This is the standing axle inside a driven wheel, and it also carries the last gear stage. Stations are from the wheel's middle, brake side positive.

- Two wheel bearings, 110 bore, 16 wide, at 11 to 27 each side; their inner rings stand still.
- A collar for the brake-side wheel seal, pressed on the hub at 27.1 to 38.
- Three planets, 55 over the tips, 19 wide with washers, centred at station 0 on 16 x 45 pins on a 75 circle. They mesh with wheel teeth outside the hub and a sun on the axis.
- The sun's carrier: bearing 47 outside, at 23 to 32; disc 61 across, from 36.5.
- Bracket, brake side: face at 38, bore 90, eight 6.6 holes on a 100 circle, 5 mm dowel.
- Motor flange, other end: 48 pilot, four M6 on a 95 circle.

Load 6.9 kN, plus 3.4 kN sideways at the tread, radius 102.5. Peak wheel torque 227 N m, from the brake. Greased inside; pins must be replaceable. 600 a year.

The hub is a turned C45 drum with ground seats. Its 109.98 mm journals are a push fit, because the inner rings stand still under the load. A 114 mm shoulder keeps them apart.

The planets must reach the wheel's teeth, so three windows, 66 wide and 19.2 long, are milled in from the outside. Three webs remain, each about 49 mm wide at the outside, and join the two ends. Three small ribs, about 5 mm wide and 4 deep, also stay at the bore between the windows; they clear the planets by over 2 mm, and the webs carry the load without them. Each pin is pressed in from the motor end and held on both sides of its window. A 5 mm hole behind it vents the bore and takes a drift.

On the brake side a 90 mm spigot with an O-ring groove centres the hub, and eight M6 threads hold it. Weight at 38 mm and the side push give 613 N m. With the direct pull that is 4 x 613 / (8 x 0.1) + 3,435 / 8 = 3.5 kN on the worst screw, well under an M6's preload.

The 47 mm carrier seat has a circlip groove. The four motor-end threads have recesses for small O-rings, which keep the grease in.

The part in CadQuery (millimetres):

```python
"""Hub. The standing axle, which is also the carrier of the second planets."""

import math
import cadquery as cq


class Gear:
    def __init__(self, module, teeth):
        self.module, self.teeth = module, teeth

    @property
    def pitch(self):
        return self.module * self.teeth


class Holes:
    """Holes along z from the face `start` to `end`. kind: drill, ream or tap. sink: a counterbore's diameter and depth."""

    def __init__(self, at, d, start, end, kind="drill", through=False, sink=()):
        self.at, self.d, self.start, self.end = at, d, start, end
        self.kind, self.through, self.sink = kind, through, sink


class Groove:
    """A turned groove in a round face of diameter `face`, down to `floor`, from z = low on."""

    def __init__(self, face, floor, low, width):
        self.face, self.floor, self.low, self.width = face, floor, low, width


class Circlip:
    """DIN 471 on a shaft, DIN 472 in a bore."""

    def __init__(self, d, groove, t):
        self.d, self.groove, self.t = d, groove, t

    def seat(self, low):
        return Groove(self.d, self.groove, low, self.t + 0.1)


def polar(r, angle):
    return r * math.cos(math.radians(angle)), r * math.sin(math.radians(angle))


def circle_of(d, count, first=0.0):
    return [polar(d / 2, first + 360 * k / count) for k in range(count)]


THREAD_PITCH = {2.5: 0.45, 3: 0.5, 4: 0.7, 5: 0.8, 6: 1, 8: 1.25}
DRILL_POINT, RUN_OUT = 140, 3  # a blind thread is drilled RUN_OUT pitches deeper
SLIP, PUSH = 0.04, 0.02  # off the shaft: a pilot's play, and that of a journal whose bearing ring stands still under the load (g6)
PRESS = 0.03
DOWEL_D, DOWEL_L = 5, 16  # ISO 2338; it clocks the hub to the bracket
CLIP_47 = Circlip(47, 49.5, 1.75)
B6822 = (110, 140, 16)
B6906 = (30, 47, 9)
HK1616 = (16, 22, 16)
ORING_BORE = 87.6
ORING_GROOVE = 2.1
SCREW_ORING = (7, 1.5)
SQUEEZED = 0.8
BOSS_IN = 38
BOSS_BORE = 90
HUB_BOLTS, HUB_DOWEL = circle_of(100, 8), [polar(50, 112.5)]
SUN_2 = Gear(1.25, 18)
PLANET_2 = Gear(1.25, 42)
ORBIT_2 = (SUN_2.pitch + PLANET_2.pitch) / 2
PLANET_2_FIRST = 15
BEARING_IN = 11
BEARING_OUT = BEARING_IN + B6822[2]
HUB_NOSE = 45
HUB_PILOT = 48
CARRIER_ROOM = 66
HUB_BORE = 44  # a 30 mm circlip on the carrier's shaft is spread in here, and needs 40.5
HUB_JOURNAL, HUB_SHOULDER, END_FLOAT = B6822[0] - PUSH, 114, 0.1
HUB_END, SHOULDER_HALF = -BEARING_OUT - END_FLOAT, BEARING_IN - END_FLOAT
CARRIER_BEARING = 23
CARRIER_BACK = 36.5
CARRIER_SHOULDER = CARRIER_BEARING + B6906[2]
HUB_OUTSIDE = [(HUB_JOURNAL, HUB_END, 1), (HUB_JOURNAL, -SHOULDER_HALF), (HUB_SHOULDER, -SHOULDER_HALF, 0.3), (HUB_SHOULDER, SHOULDER_HALF, 0.3), (HUB_JOURNAL, SHOULDER_HALF),
               (HUB_JOURNAL, BOSS_IN, 0.8), (BOSS_BORE - SLIP, BOSS_IN), (BOSS_BORE - SLIP, HUB_NOSE, 0.8)]
HUB_INSIDE = [(HUB_PILOT, HUB_END, 0.5), (HUB_PILOT, HUB_END + 3.5), (HUB_BORE, HUB_END + 3.5), (HUB_BORE, CARRIER_BEARING), (B6906[1], CARRIER_BEARING),
              (B6906[1], CARRIER_BACK - 0.5, 0.5), (CARRIER_ROOM, CARRIER_BACK - 0.5), (CARRIER_ROOM, HUB_NOSE, 0.5)]
HUB_GROOVES = [Groove(BOSS_BORE - SLIP, ORING_BORE, BOSS_IN + 2.5, ORING_GROOVE), CLIP_47.seat(CARRIER_SHOULDER)]
WINDOW_W, WINDOW_HALF, WINDOW_FLOOR, WINDOW_R, PIN_2_L = 66, 9.6, 13, 8.5, 45
FLANGE_BOLTS = circle_of(95, 4)
HUB_THREADS = Holes(HUB_BOLTS, 6, BOSS_IN, BOSS_IN - 12, "tap")
HUB_DOWEL_HOLE = Holes(HUB_DOWEL, DOWEL_D - PRESS, BOSS_IN, BOSS_IN - DOWEL_L / 2, "ream")
HUB_END_THREADS = Holes(FLANGE_BOLTS, 6, HUB_END, HUB_END + 11, "tap", sink=(SCREW_ORING[0] + 2 * SCREW_ORING[1], SQUEEZED * SCREW_ORING[1]))
HUB_PIN_HOLES = Holes(circle_of(2 * ORBIT_2, 3, PLANET_2_FIRST), HK1616[0] - PRESS, HUB_END, HUB_END + PIN_2_L + 1, "ream")  # the motor flange shuts the pins in
KNOCK_OUT_HOLES = Holes(HUB_PIN_HOLES.at, 5, HUB_NOSE, HUB_PIN_HOLES.end, through=True)  # they vent the pins' holes, and take a drift


def chamfered(corners):
    """The (radius, z) points of a closed half section whose corners are (diameter, z[, chamfer])."""
    points, out = [cq.Vector(c[0] / 2, c[1]) for c in corners], []
    for k, (corner, p) in enumerate(zip(corners, points)):
        ends = [p + (q - p).normalized() * corner[2] for q in (points[k - 1], points[(k + 1) % len(points)])] if len(corner) > 2 else [p]
        out += [(e.x, e.y) for e in ends]
    return out


def turned(outside, inside):
    return cq.Workplane("XZ").polyline(chamfered(outside + inside[::-1])).close().revolve(360, (0, 0, 0), (0, 1, 0))


def band(d0, d1, z0, z1):
    """A plain ring."""
    return turned([(max(d0, d1), z0), (max(d0, d1), z1)], [(min(d0, d1), z0), (min(d0, d1), z1)])


def drill_of(holes):
    """Diameter and depth of the drilled part: a tap drill runs on past a blind thread."""
    depth = abs(holes.end - holes.start)
    if holes.kind == "tap":
        pitch = THREAD_PITCH[holes.d]
        return round(holes.d - pitch, 1 if holes.d > 3 else 2), depth + (0 if holes.through else RUN_OUT * pitch)
    if holes.kind == "ream":
        return round(holes.d - 0.2, 1), depth + (0 if holes.through else 1)
    return holes.d, depth


def cut_holes(body, *patterns):
    for h in patterns:
        way, (core, deep), depth = math.copysign(1, h.end - h.start), drill_of(h), abs(h.end - h.start)
        steps = [(h.sink[0], 0), h.sink, (h.d, h.sink[1])] if h.sink else [(h.d, 0)]
        steps += [(h.d, depth)] + ([(core, depth), (core, deep)] if deep > depth else [])
        tip = deep + (0 if h.through else core / 2 / math.tan(math.radians(DRILL_POINT / 2)))
        tool = turned([(d, h.start + way * z) for d, z in steps], [(0, h.start), (0, h.start + way * tip)])
        for x, y in h.at:
            body = body.cut(tool.translate((x, y, 0)))
    return body


PLANET_2_ANGLES = [PLANET_2_FIRST + 120 * k for k in range(3)]

hub = turned(HUB_OUTSIDE, HUB_INSIDE)
for g in HUB_GROOVES:
    hub = hub.cut(band(g.floor, g.face + math.copysign(0.2, g.face - g.floor), g.low, g.low + g.width))

window = (
    cq.Workplane("YZ", origin=(WINDOW_FLOOR, 0, 0))
    .rect(WINDOW_W, 2 * WINDOW_HALF)
    .extrude(B6822[0] / 2)
    .edges("|X")
    .fillet(WINDOW_R)
)
for angle in PLANET_2_ANGLES:
    hub = hub.cut(window.rotate((0, 0, 0), (0, 0, 1), angle))

hub = cut_holes(hub, HUB_THREADS, HUB_DOWEL_HOLE, HUB_END_THREADS, HUB_PIN_HOLES, KNOCK_OUT_HOLES)

result = hub
```
